Please draw the post that ties the trencher's deck to its roof beam, one on each side. The deck's top is the datum. The underside of the roof beam is 780 mm above it and 250 mm wide, flat over the middle 202 mm and rounded at the corners; the post's centre lies 35 mm outboard of the beam's. Directly under the deck, a cross beam of 150 mm square tube ends flush with the post's inner side, so keep within its 150 mm width. The deck plate itself ends flush with the post's front and inner sides.

When a wave snatches the lift, the cutter's supports pull down on the deck. Count on 120 kN per post, in tension; on the rebound it can be compression. The machine dives to 400 m, and the post's ends will be closed by the deck and the beam. We build one machine a year, so that's two posts.

A 150 × 150 × 10 square tube in S355 stands exactly over the beam under the deck, so its front and back walls meet the beam's, and the deck plate isn't bent between them. It is sawn square to 780 mm and welded at both ends. At the top its outer face reaches 9 mm past the flat of the roof beam; the gap under the rounded corner is at most 1.8 mm, and the weld fills it. At the foot the front and inner walls stand on the deck's very edge, where a square end would leave a fillet weld no ledge. So the foot is bevelled 8 mm at 45° on the outside, down to a 2 mm land, and butt-welded. The bevel runs all round: the inner wall is the left one on one post and the right one on the other, and this way one part fits both sides.

Strength is ample. The section is about 5,340 mm², and 4,740 mm² where the hole is, so 120 kN gives 25 MPa. The weld at the foot, counted only as deep as its bevel, has about 4,320 mm² and sees 28 MPa. At five times its width in length it won't buckle. A smaller tube would carry the load, but its walls would miss those of the beam below.

A single 60 mm hole, in the middle of one wall, floods the post so that depth can't press on it. The price of putting it at mid-height is that some 360 mm of water stays in the foot back on deck. A second hole at the foot would cure that, but would cut the wall near the weld.

CAD program (FreeCAD, mm):

```python
"""Deck post."""

import FreeCAD as App
import Part
from FreeCAD import Vector

SHS250_W = 250
SHS150_W, SHS150_WALL = 150, 10
SHS150_R = 2 * SHS150_WALL  # EN 10219
FLOOD_D = 60  # hollows flood freely
WELD_BEVEL = 8  # for a butt weld at the foot, where the deck's edge leaves no ledge for a fillet

BEAM = SHS250_W
ROOF_Z = 3250
BEAM_TOP = 2200
DECK_T = 20
DECK_Z = BEAM_TOP + DECK_T
LENGTH = ROOF_Z - BEAM - DECK_Z


def rounded_bar(w, r, length):
    """A square bar along z, with rounded corners."""
    bar = Part.makeBox(w, w, length, Vector(-w / 2, -w / 2, 0))
    return bar.makeFillet(r, [e for e in bar.Edges if e.BoundBox.ZLength > length / 2])


def length_of(w, wall, r, length):
    """A length of stock section along z."""
    return rounded_bar(w, r, length).cut(rounded_bar(w - 2 * wall, r - wall, length))


post = length_of(SHS150_W, SHS150_WALL, SHS150_R, LENGTH)
post = post.cut(Part.makeCylinder(FLOOD_D / 2, SHS150_WALL + 1, Vector(-SHS150_W / 2, 0, LENGTH / 2), Vector(1, 0, 0)))

foot = min(post.Faces, key=lambda f: f.CenterOfMass.z)
result = post.makeChamfer(WELD_BEVEL, foot.OuterWire.Edges)  # all round, so that one part fits both sides
Part.show(result)
```
